We need the visible front surround of a panel-mounted rotary switch, 50,000 a year. It lies flat on the panel and must be 64 mm square to match its neighbours.

Measured from the centre and the panel face:
- Four 3.9 mm screws on a 48 mm square pull it against the panel. Their heads are 7.4 mm across and 3.2 high, and must be hidden.
- A legend sheet, 60.6 mm square, 0.6 thick, corners 3.4, lies with its back 4.6 mm up and covers the heads. It must press in by hand and come out with a screwdriver, through a notch in its left edge 8 to 12 mm below centre.
- A 6 mm square shaft turns in the middle.
- The lever's tail sweeps 14 mm above the panel.

Indoors, -25 to +40 °C.

The frame must hold a thin sheet without screws and let it go again, so its side walls act as the springs. It is moulded in ABS V0, which bends well enough for this.

Slots 32 mm long part the left and right walls from the floor. Each wall carries a ramped catch, 10 mm long and 0.5 deep, 0.1 above the sheet. Pressing the sheet in bows a wall at most 1.6 mm thick by about 0.4 mm: 12 x 0.4 x 1.6 / 32² = 0.75 % strain. The mould core reaches through the same slots to form the catches, so no side slide is needed. The left slot also gives the screwdriver room under the sheet.

The screw heads sit in cups on 1.3 mm seats and end at 4.5 mm, just under the sheet. The rest is cored from behind to a 1.8 mm floor. The centre hole is 10 mm, clear of the shaft's 8.5 mm diagonal. The frame is 6 mm high, well below the lever's tail.

CAD program (CadQuery, mm):

```python
"""Front frame."""

import cadquery as cq

DRAFT = 0.5
WALL = 2
PLAY = 0.1
PLATE = 64
PLATE_CORNER = 5
PANEL_HOLES = 48
PANEL_BORE = 10
PANEL_HEAD = 7.4
PANEL_CLEAR = 4.2
PANEL_SEAT = 1.3
FRAME_T, RIM, DIMPLE_Y, DIMPLE_Z = 6, 1.6, 19, 2.5
LEGEND = PLATE - 2 * RIM - 0.2
LEGEND_T = 0.6
LEGEND_Z = 4.6
CATCH = 0.5
CATCH_L = 10
SLOT_L = 32
PRY_D = 1.2
RIB = 1.6
CATCH_Z = LEGEND_Z + LEGEND_T + PLAY
SIDES = (1, -1)
PANEL_SPOTS = [(i * PANEL_HOLES / 2, j * PANEL_HOLES / 2) for i in SIDES for j in SIDES]


def level(z):
    return cq.Workplane("XY", origin=(0, 0, z))


def rounded_square(size, radius):
    return cq.Sketch().rect(size, size).vertices().fillet(radius).reset()


def holes(spots, d, z0, z1):
    return level(z0).pushPoints(spots).circle(d / 2).extrude(z1 - z0)


def catch_slots():
    """They part the frame's side walls from its floor, so that these spring, and let the core form the catches."""
    x0, x1 = LEGEND / 2 - PRY_D - 0.5, PLATE / 2 - RIM + 0.3
    return (
        cq.Workplane("XY")
        .pushPoints([(i * (x0 + x1) / 2, 0) for i in SIDES])
        .rect(x1 - x0, SLOT_L)
        .extrude(CATCH_Z, taper=2.1)
    )


inside = PLATE - 2 * RIM

frame = (
    cq.Workplane("XY")
    .placeSketch(rounded_square(PLATE, PLATE_CORNER))
    .extrude(FRAME_T, taper=DRAFT)
    .faces(">Z")
    .edges()
    .fillet(0.4)
)
frame = frame.cut(
    level(LEGEND_Z).placeSketch(rounded_square(inside, PLATE_CORNER - RIM)).extrude(FRAME_T)
)

# cored from behind, round the screw cups and the collar
core = (
    rounded_square(inside - 1, PLATE_CORNER - WALL)
    .push(PANEL_SPOTS)
    .circle(PANEL_HEAD / 2 + 1.5, mode="s")
    .reset()
    .circle(PANEL_BORE / 2 + RIB, mode="s")
    .reset()
)
frame = frame.cut(cq.Workplane("XY").placeSketch(core).extrude(LEGEND_Z - 1.8))

frame = (
    frame.cut(holes(PANEL_SPOTS, PANEL_CLEAR, 0, PANEL_SEAT))
    .cut(holes(PANEL_SPOTS, PANEL_HEAD + 0.4, PANEL_SEAT, LEGEND_Z))
    .cut(cq.Workplane("XY").circle(PANEL_BORE / 2).extrude(FRAME_T, taper=-DRAFT))
    .cut(catch_slots())
)

# two ramped catches for the legend plate
catches = (
    cq.Workplane("XZ")
    .polyline([(inside / 2 - CATCH, CATCH_Z), (inside / 2, CATCH_Z), (inside / 2, FRAME_T)])
    .close()
    .extrude(CATCH_L / 2, both=True)
    .mirror("YZ", union=True)
)
frame = frame.union(catches)

# shallow dishes, which strip from the mould
dish = cq.Workplane("XY").sphere(1).rotate((0, 0, 0), (0, 0, 1), 90)
for i in SIDES:
    for j in SIDES:
        frame = frame.cut(dish.translate((i * (PLATE / 2 + 0.85), j * DIMPLE_Y, DIMPLE_Z)))

result = frame
```
